A submersible's welded guard is made of stainless 316 tube, 14 mm outside and 12 mm inside, and it must end up watertight at 30 bar so that its air adds lift. While the other joints are welded the tubes breathe through their open, square-cut ends, and these are closed last, flush with the tube, before the guard is polished. 100 are needed a year, and hands and ropes will pass over them.

The part has to hold itself in place for the weld, close the tube and leave nothing to snag. I turn it from 316 bar, the same steel as the tube, so the weld joins like to like and corrodes no faster than the guard.

A stem 11.8 mm across and 5 mm long slides into the 12 mm bore with 0.1 mm a side, which centres it without a press. Its tip is chamfered to find the hole. The head has the tube's own 14 mm diameter, so the seam runs round a flush joint and can be polished over.

The head is 3 mm thick with a 2 mm radius on its outer edge for hands and ropes. The sea pushes on it with 3 × 154 mm² = 460 N, inward, so pressure seats the head on the tube's end.

CAD program (build123d, mm):

```python
"""Tube plug."""

from build123d import *

TUBE_D = 14
TUBE_WALL = 1
PLUG_HEAD = 3


def outline(points, plane=Plane.XZ):
    """A sketch through corners (u, v) or (u, v, radius); on Plane.XZ it is the half section of a round piece."""
    with BuildSketch() as shape:
        with BuildLine():
            Polyline([p[:2] for p in points], close=True)
        make_face()
        for u, v, radius in (p for p in points if len(p) > 2):
            fillet(shape.vertices().sort_by_distance((u, v, 0))[0], radius)
    return plane * shape.sketch


with BuildPart() as plug:
    stem = TUBE_D / 2 - TUBE_WALL - 0.1
    revolve(outline([(0, -5), (stem - 0.5, -5), (stem, -4.5), (stem, 0), (TUBE_D / 2, 0), (TUBE_D / 2, PLUG_HEAD, 2), (0, PLUG_HEAD)]), Axis.Z)

result = plug.part
```
